Each side of a robot's upper arm has an opening at the elbow that must be closed against coolant, so 600 covers a year are needed. The arm's seat is a long oval about two centres 230 mm apart, the upper one 1 mm beyond the elbow axis, with round ends of about 85 mm radius. On the right the elbow's reducer lies in a 138.6 mm bore round the elbow axis, outside which the seal needs a land, and a belt drive stands 30 mm above the seat, 33 mm in radius round the elbow axis and 28 mm round a motor axis 235 mm below; on the left a cable bundle rises 23 mm, and users want two M4 threads, 38 mm apart near the lower end, for light hose clips.

The belt drive asks for 30 mm of room. The cover is 36 mm high with a 3.5 mm wall, which leaves 2.5 mm over the pulleys. The left side needs less, but the shape is symmetrical about its long axis, so one pattern serves both sides.

Sand-cast A356 suits a domed shell of 392 × 162 mm at 600 a year. The outer sides lean in toward a flat top, so they draw freely. The six screw posts inside, up to 23 mm tall as cast, and the inner ends of the two bosses would drag in the sand if they were straight, so they have 2° of draft and widen toward the top. A post grows from 7 mm in radius at the seat to 7.7 mm where it meets the dome.

Six M4 screws sit in deep 8 mm holes, their heads 11 mm above the seat and out of the way. Solid posts join these holes to the wall. The rim is milled back 1 mm for a foam seal, except for a 7 mm pad at each screw, so the cover seats on metal.

Two bosses at the lower end take the users' M4 threads, 7 mm deep. These are blind and don't open the sealed room.

The part in build123d (millimetres):

```python
"""Elbow cover. The origin is the oval's lower centre, on the seat; x runs to the upper centre and z away from the arm.

OVAL_AT (the lower centre) and J3 (the elbow axis) are places in the arm, and only set the oval's length.
"""

import functools
import math
from dataclasses import dataclass
from build123d import *

UPPER_ARM = 435
O = (0, 0)
J3 = (0, UPPER_ARM)
STOCK = 2
COVER_WALL = 3.5
SQUEEZED = 1
STOP_PAD = {3: 5, 4: 7}
PITCH = {3: 0.5, 4: 0.7, 5: 0.8, 6: 1, 8: 1.25, 10: 1.5, 12: 1.75}
CLEARANCE = {3: 3.4, 4: 4.5, 5: 5.5, 6: 6.6, 8: 9, 10: 11, 12: 13.5}


def grid(us, vs, centre=O):
    return [(centre[0] + u, centre[1] + v) for u in us for v in vs]


def both(v):
    return -v, v


def sign(way):
    return 1 if way[0] == "+" else -1


def point(axis, at, level):
    u, v = at
    return {"X": Vector(level, u, v), "Y": Vector(u, level, v), "Z": Vector(u, v, level)}[axis]


def toward(way):
    return point(way[1], O, sign(way))


def spot(way, at, level, turn=0):
    """The place of a piece whose z axis looks that way."""
    return Location(Plane(point(way[1], at, level), point(way[1], (1, 0), 0), toward(way))) * Rot(0, 0, turn)


def plane(axis, level):
    return Plane(spot({"X": "+X", "Y": "-Y", "Z": "+Z"}[axis], O, level))


def _rounded(wire, corners):
    face = Face(wire)
    for u, v, *radius in corners:
        if radius:
            face = face.fillet_2d(radius[0], [min(face.vertices(), key=lambda p: math.dist((p.X, p.Y), (u, v)))])
    return face if face.normal_at().Z > 0 else -face


def outline(*corners):
    """A polygon; a third number rounds that corner."""
    return _rounded(Wire.make_polygon([c[:2] for c in corners]), corners)


def pierced(face, *openings):
    return face.cut(*openings).face() if openings else face


def oblong(u0, u1, v0, v1, r=0):
    return outline(*((u, v, r) if r else (u, v) for u, v in ((u0, v0), (u1, v0), (u1, v1), (u0, v1))))


def disc(centre, d):
    return Face(Wire.make_circle(d / 2, Plane(centre)))


def band(a, ra, b, rb):
    """Two circles and their outer tangents."""
    line, open_by = math.atan2(b[1] - a[1], b[0] - a[0]), math.acos((ra - rb) / math.dist(a, b))
    on = lambda c, r, t: (c[0] + r * math.cos(line + t), c[1] + r * math.sin(line + t))
    first, second = [on(a, ra, t) for t in (open_by, math.pi, -open_by)], [on(b, rb, t) for t in (-open_by, 0, open_by)]
    return Face(Wire([Edge.make_three_point_arc(*first), Edge.make_line(first[2], second[0]), Edge.make_three_point_arc(*second), Edge.make_line(second[2], first[0])]))


def prism(axis, face, a, b, draft=0):
    """The sketch drawn from level a to level b; with draft it narrows on the way."""
    solid = Solid.extrude(plane(axis, a) * face, point(axis, O, b - a))
    if draft:
        walls = [f for f in solid.faces() if abs(f.normal_at().dot(point(axis, O, 1))) < 0.5]
        solid = solid.draft(walls, Plane(point(axis, O, a), z_dir=point(axis, O, b - a)), draft)
    return solid


def rod(axis, at, d, a, b):
    return Solid.make_cylinder(d / 2, abs(b - a), Plane(spot("+" + axis, at, min(a, b))))


def turned(corners, axis="Z", at=O):
    """A body of revolution from (radius, level) corners."""
    return spot("+" + axis, at, 0) * Solid.revolve(Plane.XZ * outline(*corners), 360, Axis.Z)


def oval(corners, length):
    """A (radius, height) section run round two centres on the x axis."""
    half = Plane.YZ * outline(*corners)
    end = Solid.revolve(half, 180, Axis.Z)
    middle = Solid.extrude(half, (length, 0, 0))
    return end.fuse(middle, middle.mirror(Plane.XZ), Pos(length, 0, 0) * Rot(0, 0, 180) * end).solid()


@dataclass
class Skim:
    """A flat face; within: the only region that is cut."""
    note: str
    way: str
    level: float
    within: Face = None

    def solids(self):
        return [prism(self.way[1], self.within or oblong(-700, 700, -700, 700), self.level, self.level + 80 * sign(self.way))]


@dataclass
class Holes:
    """Drilled holes, ending in the drill's point unless they go through; pitch: if given, tapped to that depth at this pitch; reamed: H7."""
    note: str
    way: str
    at: list
    d: float
    top: float
    depth: float
    through: bool = False
    pitch: float = 0
    reamed: bool = False

    @property
    def drill(self):
        return round(self.d - self.pitch + 1e-6, 1) if self.pitch else round(self.d - 0.2, 1) if self.reamed else self.d

    @property
    def drilled(self):
        return self.depth + (1.6 * self.pitch if self.pitch else 1 if self.reamed else 0)

    def solids(self):
        r, core = self.d / 2, self.drill / 2
        end = [(0, -self.depth - 0.5), (r, -self.depth - 0.5)] if self.through else [(0, -self.drilled - 0.6 * core), (core, -self.drilled)]
        if not self.through and core < r:
            end += [(core, -self.depth), (r, -self.depth)]
        hole = turned([*end, (r, 0.01), (0, 0.01)])
        return [spot(self.way, p, self.top) * hole for p in self.at]


@dataclass
class Seats:
    """Counterbores or spot faces from top to floor; opens: for each, the way in which it runs out to the edge."""
    note: str
    way: str
    at: list
    d: float
    top: float
    floor: float
    opens: list = None

    @property
    def ends(self):
        return [(u + self.d * du, v + self.d * dv) for (u, v), (du, dv) in zip(self.at, self.opens)]

    def solids(self):
        if self.opens:
            return [prism(self.way[1], band(p, self.d / 2, q, self.d / 2), self.floor, self.top) for p, q in zip(self.at, self.ends)]
        return [rod(self.way[1], p, self.d, self.floor, self.top) for p in self.at]


def tooling(cuts):
    """All that the machines take out of a piece."""
    return [solid for cut in cuts for solid in cut.solids()]


OVAL_AT, OVAL_R, OVAL_FLAT, OVAL_SHOULDER, OVAL_HIGH, OVAL_SCREWS = (25, 207), 81, 46, 18, 36, 74
OVAL_PAST = 1  # from J3 to the centre of the cover's upper end, which leaves the gasket a land outside the reducer
OVAL_LENGTH = math.dist(OVAL_AT, J3) + OVAL_PAST
OVAL_HOLES = [(-OVAL_SCREWS, 0), (OVAL_LENGTH + OVAL_SCREWS, 0), *grid((78, 180), both(OVAL_SCREWS))]
OVAL_BOSSES, OVAL_SEAT, OVAL_POST = grid([-50], both(19)), 11, 7
POST_DRAFT = 2  # degrees, on the screw posts and the bosses' inner ends, so that they draw from the sand


def gasket_face(way, level, at, m):
    """A cast cover's rim, cut back for the gasket but for a pad at each screw."""
    between = pierced(oblong(-700, 700, -700, 700), *(disc(p, STOP_PAD[m]) for p in at))
    return [Skim("stop pads", way, level), Skim("gasket face", way, level - SQUEEZED * sign(way), between)]


def oval_post_ends(reach=20):
    return [(u, v + math.copysign(reach, v)) if v else (u + math.copysign(reach, u), v) for u, v in OVAL_HOLES]


def oval_shell(wall=0):
    low = -STOCK - bool(wall)
    return oval([(0, low), (OVAL_R - wall * 1.1, low), (OVAL_R - 1 - wall * 1.1, OVAL_SHOULDER - wall * 0.6, 8 - wall), (OVAL_FLAT - wall / 4, OVAL_HIGH - wall, 6), (0, OVAL_HIGH - wall)], OVAL_LENGTH)


@functools.cache
def elbow_cover_skin():
    with BuildPart() as skin:
        add(oval_shell())
        add([turned([(0, OVAL_SHOULDER + 8), (7.5, OVAL_SHOULDER + 8), (6.5, OVAL_HIGH, 1.5), (0, OVAL_HIGH)], "Z", p) for p in OVAL_BOSSES])
    return skin.part


@functools.cache
def elbow_cover_room():
    slope = math.tan(math.radians(POST_DRAFT))
    post, boss = OVAL_POST + OVAL_HIGH * slope, 12 + 2 * 12 * slope  # a post's radius and a boss's diameter at the top, from which they narrow
    with BuildPart() as room:
        add(oval_shell(COVER_WALL))
        add([prism("Z", band(p, post, q, post), OVAL_HIGH, -10, POST_DRAFT) for p, q in zip(OVAL_HOLES, oval_post_ends())], mode=Mode.SUBTRACT)
        add([prism("Z", disc(p, boss), OVAL_HIGH, OVAL_HIGH - 12, POST_DRAFT) for p in OVAL_BOSSES], mode=Mode.SUBTRACT)
    return room.part


def elbow_cover_cuts():
    return [
        *gasket_face("-Z", 0, OVAL_HOLES, 4),
        Seats("seats for the cover screws", "+Z", OVAL_HOLES, 8, OVAL_HIGH, OVAL_SEAT),
        Holes("clearance for the cover screws", "+Z", OVAL_HOLES, CLEARANCE[4], OVAL_SEAT, OVAL_SEAT, True),
        Holes("M4 for the user's fittings", "+Z", OVAL_BOSSES, 4, OVAL_HIGH, 7, False, PITCH[4]),
    ]


@functools.cache
def make_elbow_cover():
    with BuildPart() as cover:
        add(elbow_cover_skin())
        add(elbow_cover_room(), mode=Mode.SUBTRACT)
        add(tooling(elbow_cover_cuts()), mode=Mode.SUBTRACT)
    return cover.part


result = make_elbow_cover()
```
